- Lift one corner of a 170 g ducted drone; this hand turns clockwise seen from above.
- Datum: the motor's flat top, on its axis.
- Motor: a 1.5 mm shaft stands 3.5 mm up; two M1.4 threads, 1.7 deep, lie 2.75 mm either side of the axis. Round the flat top its bell lies 0.7 mm lower at radius 4 and 1.5 mm lower at radius 7, where it ends. The screws are 2.5 long with 2.5 mm heads.
- Duct: throat radius 26.6 mm.
- A ring and struts pass below: the ring's top is 6.6 mm under the datum at radius 17, and the struts rise to 1.3 mm under it at radius 25. A guard lies 11 mm above the datum at the blades' tips.
- Thrust: 0.49 N in steady hover, 0.66 N at 30,000 rpm with 5 mN m.
- The blades must keep their angle at full speed, outdoors from 0 to 40 °C.
- Owners change it with a small screwdriver.
- 1,000,000 a year.

Three blades reach a radius of 25.4 mm, which leaves 1.2 mm to the duct. From radius 16 outward they stand at a pitch of about 51 mm. Thrust at that pitch is to be tested.

Thin blades twist flat under load, and plain nylon is too soft to prevent it, so the material is PA6-GF30. At a million a year it is injection moulded. Glass-filled nylon needs room to flow: the aerofoil is about 1 mm thick, stays full far aft and narrows to a 0.3 mm trailing edge.

A blade weighs about 0.26 g, centred near 14.5 mm. At 30,000 rpm it pulls 37 N, or about 6 MPa at its root.

The hub is 9.4 mm across and 4 mm high. Two sunk screw seats leave a 1.1 mm floor, so the screws reach 1.4 mm into the motor's threads and don't touch bottom.

The propeller of the other hand fits the same motor, and without a mark an owner could easily mix them up. On the wrong motor it pushes down, and the drone tips over at launch. So this hand has two dimples in the hub's top, 1.2 mm across and 0.3 mm deep, and the other hand has none. They lie 2.1 mm either side of the axis, square to the line of the screws, and as a pair they keep the propeller in balance. The manual must show that dimpled propellers go front left and rear right.

CAD program (CadQuery, mm):

```python
"""Propeller CW."""

import math
import cadquery as cq

DRAFT = 1
SHAFT_D = 1.5
SCREW_D = 1.4
SCREW_HEAD = 2.5
PROP_D, HUB_D, HUB_H, HUB_FLOOR, PROP_PCD = 50.8, 9.4, 4, 1.1, 5.5
MARK_D, MARK_DEPTH, MARK_X = 1.2, 0.3, 2.1  # dimples that tell this hand from the other
BLADE = [(3, 1.8, -2.2, 2.5, 0.9, 1.1), (6, 2.7, -5, 3, -0.3, 1), (8.5, 3.4, -7.2, 3.5, -1.8, 1), (12, 3.8, -8, 3.8, -3.2, 1),
         (16, 3.8, -7, 3.7, -1.8, 0.95), (20.5, 3.6, -5.2, 3.5, 0, 0.9), (25.6, 3.2, -3.6, 3.4, 1.2, 0.9)]
CAMBER, TRAILING_EDGE = 0.07, 0.3
AEROFOIL = [(0.02, 0.48), (0.09, 0.82), (0.3, 1), (0.6, 0.98), (0.8, 0.92), (0.93, 0.76)]


def between(rows, parts):
    """The rows with smooth steps between them, so that a loft doesn't bulge."""
    rates = [[(v - u) / (b[0] - a[0]) for u, v in zip(a, b)] for a, b in zip(rows, rows[1:])]
    slopes = [rates[0], *([2 * p * q / (p + q) if p * q > 0 else 0 for p, q in zip(a, b)] for a, b in zip(rates, rates[1:])), rates[-1]]
    return [[(1 + 2 * t) * (1 - t) ** 2 * u + t * t * (3 - 2 * t) * v + (b[0] - a[0]) * t * (1 - t) * ((1 - t) * m - t * n) for u, v, m, n in zip(a, b, p, q)]
            for a, b, p, q in zip(rows, rows[1:], slopes, slopes[1:]) for t in (k / parts for k in range(parts))] + [rows[-1]]


def posts(diameter, places, z0, z1, taper=DRAFT):
    """Round posts that narrow from z0 toward z1."""
    return cq.Workplane("XY", origin=(0, 0, z0)).pushPoints(places).circle(diameter / 2).extrude(z1 - z0, taper=taper)


def camber_point(radius, lead, trail, z_lead, z_trail, share, lift=0):
    """The point at that share of the chord from the nose, and that far over the camber line."""
    return cq.Vector(radius, lead + (trail - lead) * share,
                     z_lead + (z_trail - z_lead) * share + 4 * CAMBER * (lead - trail) * share * (1 - share) + lift)


def blade_section(*row):
    """A cambered aerofoil with a round nose and a thin trailing edge."""
    *place, thick = row
    _, lead, trail, z_lead, z_trail = place
    half = math.hypot(1, (z_lead - z_trail) / (lead - trail)) / 2
    stations = [(share, part * thick) for share, part in AEROFOIL] + [(1, TRAILING_EDGE)]
    top, bottom = ([camber_point(*place, share, s * half * t) for share, t in stations] for s in (1, -1))
    steps = [math.sqrt(share) for share, _ in stations]
    skin = cq.Edge.makeSpline([*bottom[::-1], camber_point(*place, 0), *top], parameters=[*(-t for t in steps[::-1]), 0, *steps])
    return cq.Wire.assembleEdges([skin, cq.Edge.makeLine(top[-1], bottom[-1])])


def make_propeller_ccw():
    tip = cq.Workplane("XY").cylinder(20, PROP_D / 2).rotate((0, 0, 0), (0, 0, 1), 180)
    blade = cq.Workplane(obj=cq.Solid.makeLoft([blade_section(*row) for row in between(BLADE, 2)])).intersect(tip)

    propeller = posts(HUB_D, [(0, 0)], 0, HUB_H).edges(">Z").fillet(1.2)
    for angle in (0, 120, 240):
        propeller = propeller.union(blade.rotate((0, 0, 0), (0, 0, 1), angle))
    screws = [(0, s * PROP_PCD / 2) for s in (1, -1)]
    return (
        propeller
        .cut(posts(SHAFT_D + 0.04, [(0, 0)], -1, HUB_H + 1, 0))
        .cut(posts(SCREW_D + 0.1, screws, -1, HUB_H, 0))
        .cut(posts(SCREW_HEAD + 0.2, screws, HUB_FLOOR, HUB_H + 1, -0.5))
    )


marks = posts(MARK_D, [(s * MARK_X, 0) for s in (1, -1)], HUB_H - MARK_DEPTH, HUB_H + 1, -DRAFT)  # a pair, for balance

result = make_propeller_ccw().mirror("XZ").cut(marks)
```
